A finger draws this lever back and lets go, and a toy robot shoots a disc from its mouth. Measured from the disc track in the head's middle (x to the robot's right, y forward, z up), it turns on a 3.8 mm post at (-20.5, -2), resting at z -8.2 on a rib beside it, under a floor 1.3 mm thick, and drives a 2 mm striker plate on the track through a 3.6 mm cross slot at (19, -1), by at least 8.4 mm; a spring with a 2.8 mm eye at (3, -1) pulls it forward with 2.7 N at rest and 5.5 N drawn. The floor, its top at z 0, is open beyond x 13.3 and behind y 4.6, where the arm rises, and has an arc slot 3.4 mm wide from (3, -1) backward for the peg that holds the spring's eye. The lever leaves the head through a slot from z -0.4 to 3.8 in the right ear, which reaches to x 28.7; a flat at y 4.2, x 19 to 23 stops it at rest, and the slot's rear end, about 48 mm from the post, stops it drawn after 14.5 degrees, against a rough 25 N in play and a 70 N pull in the safety test. Yearly need: 200,000.

The finger's pull should be light and the stroke sure. With the handle 54.1 mm from the post, 5.5 N at the spring asks 5.5 x 23.5/54.1 = 2.4 N, and a swing of 14.5 degrees moves the drive pin 9.9 mm.

Hub, arm, pins, stem and handle are one acetal moulding, which turns on the post without grease. The arm, 2.5 mm thick, passes under the floor, climbs a ramp to the 3.4 mm drive pin and rises again to the ear. The handle bends this last riser at every shot, so both its inside corners are rounded 1.3 mm, and the arm reaches the stem's width away from them, at x 23.2 behind and x 27 in front.

The stem is 5.2 x 3 mm, and the handle stands close to the ear, at x 33.5: 1.5 mm clear of it at rest and about 1 mm on its swing. With 25 N on the handle at the stem's height, 6.2 mm outside the drawn stop, the stem sees 25 x 6.2/13.5 mm³ = 11 MPa. A 70 N pull the same way gives 32 MPa, half the roughly 65 MPa of acetal. Pulled up along the handle, 4.8 mm outside the ear, the same 70 N bends the stem flatwise with 70 x 4.8/7.8 mm³ = 43 MPa; drawn, it stands out up to 6.2 mm and sees at most 56 MPa. With the handle at x 39.3 and a stem 2.6 mm thick, the two pulls would give 70 x 12/11.7 = 72 MPa and 70 x 10.6/5.86 = 127 MPa, about twice what acetal bears, and a handle that breaks off is a small part that a child can choke on. The price is 0.2 N more at the finger, and the robot's right arm, raised forward, meets the handle a few degrees sooner, at about 140.

The handle is 22.7 mm tall, so a finger may pull well above the arm. A hub 6.7 mm tall takes that twist without wedging.

The part in FreeCAD (millimetres):

```python
"""Firing lever. Hub, arm, stem and handle. The tall hub takes the twist of a finger high on the handle, so nothing wedges."""

import math
import FreeCAD as App
import Part
from FreeCAD import Vector

WALL = 1.3
POST_DRAFT = 0.6
PIN_LEAD = 0.3
SOCKET_POST_D = 3.8
END_PLAY = 0.1  # here only the lean of the riser's upper face
SLIDE_PLAY = 0.2
PIVOT = (-20.5, -2)
HUB_D = 6.6
DRIVE_AT, DRIVE_D, DRIVE_H = (19, -1), 3.4, 1.7
ARM_T, ARM_TOP, ARM_SHELF, ARM_RAMP_X, ARM_BACK = 2.5, -5.7, -0.6, 11, -4.5
RISER_X = 22.2
BUMPER_X = (17, 22.5)
BUMPER_Y = 4.2
RISER_R = 1.3  # in both inside corners of the riser, which the handle bends at every shot
FLARE_BACK_X, FLARE_FRONT_X = 23.2, 27  # the arm narrows to the stem here, away from those corners
HANDLE_X, HANDLE_Y, HANDLE_D, HANDLE_COLLAR_D, STEM_W, STEM_T = 33.5, 0.4, 5.5, 6.6, 5.2, 3  # close to the ear, so that the stem bears a 70 N pull
HANDLE_BELOW, HANDLE_STEP, HANDLE_ABOVE, HANDLE_TIP_D = 8.2, 6.7, 14.5, 3.4
SPRING_X, SPRING_Y, HOOK_PEG_D = 3, -1, 2.6  # the peg ends in the floor's slot, which keeps the spring's eye on
FAR = 60


def slope(degrees):
    return math.tan(math.radians(degrees))


def taper(d, z0, z1, lean=POST_DRAFT):
    """A post or cored hole, d across at z0, that widens toward z1."""
    height = abs(z1 - z0)
    return Part.makeCone(d / 2, d / 2 + height * slope(lean), height, Vector(0, 0, z0), Vector(0, 0, z1 - z0))


def handle():
    r, tip = HANDLE_D / 2, (HANDLE_TIP_D / 2, HANDLE_ABOVE - 1.4)
    points = [tip, (r - 0.2, HANDLE_STEP + 0.1), (r - 0.05, HANDLE_STEP), (r + 0.05, 0), (r - 0.05, -HANDLE_BELOW), (0, -HANDLE_BELOW), (0, HANDLE_ABOVE)]
    points = [Vector(x, 0, z) for x, z in points]
    # the round tip is centred on the axis
    drop = HANDLE_ABOVE - tip[1]
    tip_r = (tip[0] ** 2 + drop ** 2) / (2 * drop)
    centre_z = HANDLE_ABOVE - tip_r
    angle = (math.pi / 2 + math.atan2(tip[1] - centre_z, tip[0])) / 2
    middle = Vector(tip_r * math.cos(angle), 0, centre_z + tip_r * math.sin(angle))
    edges = [Part.LineSegment(a, b).toShape() for a, b in zip(points, points[1:])]
    edges.append(Part.Arc(points[-1], middle, points[0]).toShape())
    return Part.Face(Part.Wire(edges)).revolve(Vector(0, 0, 0), Vector(0, 0, 1), 360)


def lever_side():
    """The lever's underside and top as seen from behind: low under the spring, up a ramp to the drive pin, and up again to the stem."""
    crest, mitre = ARM_RAMP_X + ARM_SHELF - ARM_TOP, ARM_T * slope(22.5)
    under = [(-FAR, ARM_TOP - ARM_T), (ARM_RAMP_X + mitre, ARM_TOP - ARM_T), (crest + mitre, ARM_SHELF - ARM_T),
             (RISER_X, ARM_SHELF - ARM_T), (RISER_X + ARM_T - ARM_SHELF, 0), (FAR, 0)]
    top = [(-FAR, ARM_TOP), (ARM_RAMP_X, ARM_TOP), (crest, ARM_SHELF), (RISER_X, ARM_SHELF), (RISER_X + END_PLAY, STEM_T), (FAR, STEM_T)]
    return under, top


def outline(plan, z):
    """The drafted plan at height z. It has its nominal size at -ARM_T and narrows upward."""
    grow = (-ARM_T - z) * slope(POST_DRAFT)
    points = [Vector(x, y, z) for x, y in plan]
    corners = []
    for i, point in enumerate(points):
        u = (point - points[i - 1]).normalize()
        v = (points[(i + 1) % len(points)] - point).normalize()
        m, n = Vector(u.y, -u.x, 0), Vector(v.y, -v.x, 0)
        corners.append(point + (m + n) * (grow / (1 + m.dot(n))))
    return Part.makePolygon(corners + [corners[0]])


under, top = lever_side()
back, front = HANDLE_Y - STEM_W / 2, HANDLE_Y + STEM_W / 2
plan = [(PIVOT[0], PIVOT[1] - HUB_D / 2 + 0.3), (ARM_RAMP_X, ARM_BACK), (FLARE_BACK_X, back), (HANDLE_X, back), (HANDLE_X, front),
        (FLARE_FRONT_X, front), (BUMPER_X[1], BUMPER_Y), (BUMPER_X[0], BUMPER_Y), (PIVOT[0], PIVOT[1] + HUB_D / 2 - 0.3)]
base_z = ARM_TOP - ARM_T
arm = Part.makeLoft([outline(plan, base_z), outline(plan, base_z + FAR / 4)], True, True)

points = [Vector(x, -FAR / 4, z) for x, z in under + top[::-1]]
side = Part.Face(Part.makePolygon(points + [points[0]])).extrude(Vector(0, FAR / 2, 0))
corners = [Vector(x, 0, z) for x, z in ((RISER_X, ARM_SHELF), under[-2])]
side = side.makeFillet(RISER_R, [e for e in side.Edges if any(e.CenterOfMass.distanceToPoint(c) < 0.01 for c in corners)])
arm = arm.common(side)

pivot = Vector(*PIVOT, 0)
hub = taper(HUB_D, -WALL - SLIDE_PLAY, ARM_TOP - ARM_T).translated(pivot)
socket = taper(SOCKET_POST_D + SLIDE_PLAY, -WALL, ARM_TOP - ARM_T - 1).translated(pivot)

hook_peg = taper(HOOK_PEG_D, -2 * SLIDE_PLAY, ARM_TOP).translated(Vector(SPRING_X, SPRING_Y, 0))

drive_pin = Part.makeCylinder(DRIVE_D / 2, DRIVE_H - ARM_SHELF, Vector(*DRIVE_AT, ARM_SHELF))
drive_pin = drive_pin.makeChamfer(PIN_LEAD, [e for e in drive_pin.Edges if e.BoundBox.ZMin > DRIVE_H - 0.01])

handle_at = Vector(HANDLE_X, HANDLE_Y, 0)
collar = Part.makeCylinder(HANDLE_COLLAR_D / 2, STEM_T, handle_at)
core = taper(HANDLE_D - 2 * WALL - 0.5, HANDLE_STEP + 2, -HANDLE_BELOW, 1).translated(handle_at)

part = arm.multiFuse([hub, hook_peg, drive_pin, collar, handle().translated(handle_at)]).removeSplitter()
result = part.cut(socket).cut(core).removeSplitter()
Part.show(result)
```
